- Carries a robot wheel in front and the last gear of a gearbox behind. Depths in mm from the mounting face, positive into the box.
- Wheel: 4 mm D-bore, 3.5 across the flat, at least 7 long; the shaft's tip is at about -12.
- Front bush: bore 4.00, from -2.5 to 4.
- Gear: 36 HRC, bore 4.03 from 4.35 to 7.0, then a recess 5.5 across to 7.45. It must neither slip nor shift when the wheel is pulled.
- Rear bush: bore 2.03, from its flange face at 7.7 to 9.5. The gear's front face runs on a washer at 4.3. Total end play 0.25.
- Torque 0.083 N m continuous, 0.41 stalled, 0.78 for a moment; the tooth force is then 180 N at depth 6.2. Wheel load 10 N at -8.
- Indoors, handled by children. 100,000 a year.

The shaft steps up from its tip to a shoulder and down to a stub, which suits heading from wire. I choose 420 stainless steel because it hardens for the journals and does not rust where hands touch it.

The journal is 3.95 mm, so the gear slides over it from the tip and meets a knurled seat 4.1 mm across. Hardened, the knurl bites into the softer bore. A shoulder 5.2 mm across and 0.5 mm thick stops the gear, takes a pull on the wheel, and ends at 7.5 mm, which leaves the 0.25 mm of end play.

The flat is 8 mm long. Counting only the 3.5 mm circle inside it, 0.78 N m gives 16 × 780 / (π × 3.5³) = 93 MPa. The 2 mm stub takes about 136 N from the tooth force and the wheel together, 1.1 mm from its root, or 190 MPa. Both are low for hardened steel. Journal and stub are ground after hardening.

The part in CadQuery (millimetres):

```python
"""Output shaft."""

import cadquery as cq

SPINDLE_D = 2  # the stub
END_PLAY = 0.05  # between the washer and the gear; the other 0.2 lies between the shoulder and the rear bush
LEAD = 0.3  # lead-in chamfers
SMALL_LEAD = 0.15
FRONT_FLOOR = 3
SHAFT_D, SHAFT_OUT, FLAT_L, FLAT_ACROSS = 3.95, 12.1, 8, 3.5
BUSH_FLANGE_T = 1
THRUST_Z = FRONT_FLOOR + BUSH_FLANGE_T
THRUST_T = 0.3
GEAR_Z = THRUST_Z + THRUST_T + END_PLAY
SEAT_D = 4.1
SEAT_L = 2.65
SHOULDER_D = 5.2
SHOULDER_T = 0.5
STUB_Z, STUB_L = GEAR_Z + SEAT_L + SHOULDER_T, 2.2


def output_shaft_profile():
    """From the tip to the stub; z = 0 lies in the mounting face. The gear goes on from the tip, over the journal and onto the
    knurled seat, so that the shoulder takes both pull and push."""
    r, seat, shoulder, stub = SHAFT_D / 2, SEAT_D / 2, SHOULDER_D / 2, SPINDLE_D / 2
    front, end = GEAR_Z + SEAT_L, STUB_Z + STUB_L
    return [(0, -SHAFT_OUT), (r - LEAD, -SHAFT_OUT), (r, LEAD - SHAFT_OUT), (r, GEAR_Z), (seat, GEAR_Z + SMALL_LEAD), (seat, front), (shoulder, front),
            (shoulder, STUB_Z), (stub, STUB_Z), (stub, end - LEAD), (stub - LEAD, end), (0, end)]


shaft = cq.Workplane("XZ").polyline(output_shaft_profile()).close().revolve(360, (0, 0), (0, 1))
flat = (
    cq.Workplane("XY", origin=(FLAT_ACROSS - SHAFT_D / 2, 0, -SHAFT_OUT))
    .box(SHAFT_D, SHAFT_D, FLAT_L, centered=(False, True, False))
)

result = shaft.cut(flat)
```
